A stepper motor stands on top of a dispensing head's vertical axis and turns a ball screw through a coupling. Design the plate that it stands on.

The axis has an upright back plate, 100 mm wide and 12 mm thick. The middle of its top edge is the datum, with M5 threads 40 mm to either side. The screw's axis is 41 mm in front of the datum, and its upper end is 12 mm below it.

The motor is 56.4 mm square and weighs 1.4 kg. Its pilot is 38.1 mm, its four 5.1 mm holes are 47.14 mm apart, and its shaft reaches 21 mm down. The shaft and the screw should end about 1 mm apart. Torque peaks at 1.9 N m. A sheet cover below, 103 mm wide, has its front face 69 mm from the datum and should be closed at the top. Quantity: 120 a year.

The shaft ends settle the thickness. With the motor's face 10 mm above the edge, its shaft ends 11 mm below it, 1 mm from the screw.

The plate is 100 × 76 × 10 mm in 6061-T6. It covers the back plate's edge and reaches 70 mm forward, 1 mm past the cover, so it also serves as the cover's lid. It is milled from both sides, because the faces hold the motor square to the screw.

A 38.2 mm bore centres the motor's pilot. Four M4 threads take its screws from above, so no nuts are needed inside the cover.

Two 5.5 mm holes fix the plate to the edge. The motor's overhang asks little of them: 14 N × 35 mm in front of the back plate, over the 6 mm from its front edge to the screws, is 82 N for both. Peak torque adds 1,900 / 80 = 24 N sideways on each.

The part in FreeCAD (millimetres):

```python
"""Z motor plate. The brief's datum, the middle of the back plate's top edge, is at (0, -81, 266); z points up and -y forward."""

import FreeCAD as App
import Part
from FreeCAD import Vector

UP = Vector(0, 0, 1)
DOWN = Vector(0, 0, -1)


def grid(xs, ys, zs):
    """All points of these coordinates; each is one number or several."""
    xs, ys, zs = ([v] if isinstance(v, (int, float)) else v for v in (xs, ys, zs))
    return [Vector(x, y, z) for x in xs for y in ys for z in zs]


def pair(middle, apart):
    return middle - apart / 2, middle + apart / 2


CLEARANCE = {3: 3.4, 4: 4.5, 5: 5.5, 6: 6.6, 8: 9, 10: 11}


class NEMA23:
    holes = 47.14
    flange = 5
    pilot = 38.1


Z_BACK = -75
Z_FACE = -87
Z_W = 100
Z_TOP = 266
Z_SCREW_Y = -122
Z_MOTOR_Z = Z_TOP + 10
Z_PLATE_SCREWS = grid(pair(0, 80), (Z_BACK + Z_FACE) / 2, Z_MOTOR_Z)
Z_MOTOR_SCREWS = grid(pair(0, NEMA23.holes), pair(Z_SCREW_Y, NEMA23.holes), Z_MOTOR_Z + NEMA23.flange)
Z_COVER_Y = -150


def block(x0, x1, y0, y1, z0, z1):
    return Part.makeBox(x1 - x0, y1 - y0, z1 - z0, Vector(x0, y0, z0))


def boss(points, way, d, length):
    """A cylinder from each point, that way."""
    return [Part.makeCylinder(d / 2, length, p, way) for p in points]


plate = block(*pair(0, Z_W), Z_COVER_Y - 1, Z_BACK, Z_TOP, Z_MOTOR_Z)
plate = plate.cut(boss([Vector(0, Z_SCREW_Y, Z_TOP)], UP, NEMA23.pilot + 0.1, Z_MOTOR_Z - Z_TOP))
plate = plate.cut(boss(Z_PLATE_SCREWS, DOWN, CLEARANCE[5], 20))
plate = plate.cut(boss(Z_MOTOR_SCREWS, DOWN, 4, 20))

result = plate
Part.show(result)
```
